This is the first gear of a servo gearmotor, carried on the end of the motor's shaft with no bearing beyond it. Measure from the shaft's end face, outward positive.

- The shaft's end is 24.95 mm across, with a socket ground to 13 mm for 18.5 mm and drilled to 12.7 mm down to 24.5 mm.
- Mating wheel: 74 teeth, module 1, right-hand helix 14.67°, shift -0.3, from 2 to 20 mm, axis 46 mm away. Ratio 4.93.
- A bearing and a seal of 25 mm bore pass over the gear afterwards.
- It slides into mesh blind, with the motor.
- 15 N m at peak, both ways, at 3,750 rpm. The shafts then tilt by about 2.6 mrad against each other, the free end moving away from the wheel.
- Oil splash; 5,000 a year.

The ratio sets 15 teeth, and a shift of +0.3 thickens their roots. Over the tips the gear is 18.1 mm, so the 25 mm bearing and seal pass. It is turned from 16MnCr5, hobbed and carburised, and its shank is ground.

Straight teeth would bear only at their motor end once the shafts tilt. The flanks therefore fall away by 0.0025 mm per mm, close to the tilt, from a ridge 2.5 mm behind the free end: 0.046 mm in all at the motor end. Two hobbing cuts, with the helix set off either way, make this shape.

The shank is 13.03 mm. Its 0.03 mm grip presses with about 175 MPa and holds some 95 N m at a friction of 0.12, six times the peak. The last 5 mm are a hard knurled tip of 12.75 mm, which cuts into the drilled part at any angle as a second lock.

The teeth run 21 mm, past both faces of the wheel, and are chamfered at the free end to find their mesh.

CAD program (CadQuery, mm):

```python
"""Motor pinion. The shaft's end face lies at z = 101, and z runs into the motor, against the brief's outward measure."""

import math
import cadquery as cq


class Gear:
    def __init__(self, module, teeth, helix, shift, start, end, ridge=0, fall=0):
        self.module, self.teeth, self.helix, self.shift = module, teeth, helix, shift
        self.start, self.end, self.ridge, self.fall = start, end, ridge, fall


MID_X, MOTOR_X = -76, -122      # intermediate and motor axis
BACKLASH = 0.06                 # taken off each tooth
HELIX_1 = math.degrees(math.acos(1.0 * (15 + 74) / 2 / (MID_X - MOTOR_X)))
PINION_1 = Gear(1.0, 15, -HELIX_1, 0.3, 80, 101, ridge=82.5, fall=0.0025)     # on the motor
SNUG = 0.03                     # motor pinion: pressed home in the bare shaft, before it has bearings
LEAD_IN = 0.5
PINION_SHANK_D, PINION_SHANK_END = 13, 119
KNURL_D, KNURL_END = 12.75, 124     # the shank's hard, straight-knurled tip cuts itself into the drilled end of the socket at any angle


def polar(radius, angle):
    return radius * math.cos(math.radians(angle)), radius * math.sin(math.radians(angle))


def rise(length, angle):
    return length * math.tan(math.radians(angle))


def half_section(points):
    """The (radius, z) outline of a round piece."""
    return cq.Workplane("XZ").polyline(points).close()


def stepped(start, steps, lead=LEAD_IN):
    """The (radius, z) skin of a shaft from its (diameter, end) steps, with a lead-in on each outside corner."""
    points, z = [], start
    sizes = [0, *(d for d, _ in steps), 0]
    for before, (d, end), after in zip(sizes, steps, sizes[2:]):
        first, last = min(lead, (d - before) / 4), min(lead, (d - after) / 4)
        points += [(d / 2 - first, z), (d / 2, z + first)] if first > 0 else [(d / 2, z)]
        points += [(d / 2, end - last), (d / 2 - last, end)] if last > 0 else [(d / 2, end)]
        z = end
    return points


def pitch_r(gear):
    return gear.module * gear.teeth / 2 / math.cos(math.radians(gear.helix))


def tip_d(gear):
    return 2 * (pitch_r(gear) + gear.module * (1 + gear.shift))


def twist(gear, z):
    """How far a tooth has wound round the axis at depth z."""
    return math.degrees(rise(z - gear.start, gear.helix) / pitch_r(gear))


def relief(gear, z):
    """How far each flank has fallen away on the pitch circle at depth z."""
    return gear.fall * abs(z - gear.ridge)


def toothed_outline(gear, relieved):
    """20 degree involute teeth; one points along +x."""
    r, tip = pitch_r(gear), tip_d(gear) / 2
    root = tip - 2.25 * gear.module
    pressure = math.atan(rise(1, 20) / math.cos(math.radians(gear.helix)))
    base = r * math.cos(pressure)
    involute = lambda angle: math.tan(angle) - angle
    half = lambda at: math.degrees((math.pi / 2 + 2 * rise(gear.shift, 20)) / gear.teeth - (BACKLASH / 2 + relieved) / r
                                   + involute(pressure) - involute(math.acos(min(base / at, 1))))
    radii = [root + (tip - root) * f for f in (0, 0.2, 0.45, 0.7, 1)]
    outline = cq.Workplane("XY").moveTo(*polar(root, -half(root)))
    for k in range(gear.teeth):
        turn = 360 * k / gear.teeth
        rising = [polar(at, turn - half(at)) for at in radii]
        falling = [polar(at, turn + half(at)) for at in radii[::-1]]
        outline = (
            outline.spline(rising[1:], includeCurrent=True)
            .threePointArc(polar(tip, turn), falling[0])
            .spline(falling[1:], includeCurrent=True)
            .lineTo(*polar(root, turn + 360 / gear.teeth - half(root)))
        )
    return outline.close().val()


def helical_teeth(gear):
    depths = [gear.start + (gear.end - gear.start) * k / 4 for k in range(5)]
    return cq.Solid.makeLoft([
        toothed_outline(gear, relief(gear, z)).moved(cq.Location((0, 0, z), (0, 0, 1), twist(gear, z)))
        for z in depths
    ])


PINION_STEPS = [(PINION_SHANK_D + SNUG, PINION_SHANK_END), (KNURL_D, KNURL_END)]


def solid_shaft(start, steps):
    return half_section([(0, start), *stepped(start, steps), (0, steps[-1][1])]).revolve()


pinion = solid_shaft(PINION_1.end - 2, PINION_STEPS).union(cq.Workplane(obj=helical_teeth(PINION_1)))

# the teeth are chamfered where they slide into mesh
tip, z = tip_d(PINION_1) / 2, PINION_1.start
pinion = pinion.cut(
    half_section([(tip - LEAD_IN - 1, z - 1), (tip + 1, z - 1), (tip + 1, z + LEAD_IN + 1)]).revolve()
)

result = pinion
```
